Needed: 1200 beams a year, two for each saw, for the welded steel frame that carries wide panels beside a sliding table.

The pair lies side by side across the frame and forms a slot between them, along which the crosscut fence is clamped.
- The frame is 532 mm long. The beams rest on two side members, whose centres are 492 mm apart, and end flush with the frame.
- Their tops must lie 40 mm above the side members.
- The slot is 10 mm wide and straight; a bolt with 9 mm flats runs in it. A clamp washer presses on both undersides.
- On one beam's top a scale 20 mm wide is glued, and it must lie flat.
- A panel may rest 500 N on the middle of one beam. Sag there should stay under 0.3 mm.

Indoor use; the frame is painted after welding.

Rectangular tube, 30 x 40 x 2 mm, fits without any further shaping. Stood on edge, it brings the top 40 mm above the side members. It is mild steel S235, which welds readily to the frame, and is sawn square to 532 mm.

With 500 N in the middle of a 492 mm span the bending moment is 61.5 N m. The section modulus is 2.8 cm³, so the stress is 22 MPa and the sag about 0.1 mm.

The 30 mm width comes from the scale. The tube's corners are rounded by 3 mm, which leaves 24 mm of flat top for a strip 20 mm wide. The straight drawn sides form the slot's walls, so they need no machining; the slot's width is set when the pair is placed for welding. There are no holes, since bolt and washer work in the gap between the beams.

CAD program (CadQuery, mm):

```python
"""Cross beam."""

import cadquery as cq

TUBE_T = 2
RIGGER_L = 532


def tube(width, height, wall, length):
    outer = (
        cq.Workplane("YZ")
        .rect(width, height)
        .extrude(length / 2, both=True)
        .edges("|X")
        .fillet(1.5 * wall)
    )
    inner = (
        cq.Workplane("YZ")
        .rect(width - 2 * wall, height - 2 * wall)
        .extrude(length / 2, both=True)
        .edges("|X")
        .fillet(wall / 2)
    )
    return outer.cut(inner)


def make_cross_beam():
    return tube(30, 40, TUBE_T, RIGGER_L)


result = make_cross_beam()
```
